- A toothed disc drives a rubber track through windows in its middle. This part carries the band beside the teeth; one sits on each face of the disc.
- Datum: the disc's mid-plane, distances outward along the axis.
- Disc: 15 thick, with eight M6 threads on a 102 circle, shared by the two parts.
- Band: its inside runs on a diameter of 152 and needs support from about 24 to 48.
- Guide horns on the band reach in to a diameter of 124, and out to 22 from the mid-plane.
- On one side a fixed bearing housing of 84 diameter reaches to within 22 of the mid-plane.
- Load: about 1,200 N radially on each part, at up to 140 rpm.
- Grit and water. Four per robot, 240 a year.

The part is a ring with three jobs at three diameters, so I turn it from 6061-T6 and leave it bare.

The rim is 152 across, 5 thick, and lies from 24 to 48, which leaves 2 beside the horns. Below the horns the hub is 116 across, so their tips clear it by 4. The bore is 88 because the fixed housing of 84 reaches inside it; 2 remain all round. A 4 mm web joins hub and rim, and the space outboard of it stays open for the screw heads.

The hub is 20.5 long and stands on the disc. Four M6 x 30 screws pass through it and engage 9.5 in the disc. I drill only four of the eight places: the part on the other face is turned by 45 degrees and uses the other four. So one drawing serves both faces, and no screw meets another.

The teeth take the driving pull, so the screws only hold the drum in place under the band's radial load.

CAD program (CadQuery, mm):

```python
"""Sprocket drum. Carries the track beside the teeth"""

import cadquery as cq

CLEAR = {3: 3.4, 4: 4.5, 5: 5.5, 6: 6.6, 8: 9, 10: 11, 12: 13.5}
BIG_R = 76
WHEEL_HALF = 48
WAIST_HALF = 24
SPROCKET_T = 15
DRUM_CIRCLE = 102

drum = (
    cq.Workplane("XZ")
    .polyline([
        (44, SPROCKET_T / 2 + 0.5),
        (44.5, SPROCKET_T / 2),
        (57.5, SPROCKET_T / 2),
        (58, SPROCKET_T / 2 + 0.5),
        (58, WAIST_HALF),
        (BIG_R - 1, WAIST_HALF),
        (BIG_R, WAIST_HALF + 1),
        (BIG_R, WHEEL_HALF - 1),
        (BIG_R - 1, WHEEL_HALF),
        (BIG_R - 4.5, WHEEL_HALF),
        (BIG_R - 5, WHEEL_HALF - 0.5),
        (BIG_R - 5, WAIST_HALF + 4),
        (44, WAIST_HALF + 4),
    ])
    .close()
    .revolve(360, (0, 0, 0), (0, 1, 0))
)

drum = (
    drum.copyWorkplane(cq.Workplane("XY", origin=(0, 0, WAIST_HALF + 4)))
    .polarArray(DRUM_CIRCLE / 2, 0, 360, 4)
    .hole(CLEAR[6], 22)
)

result = drum
```
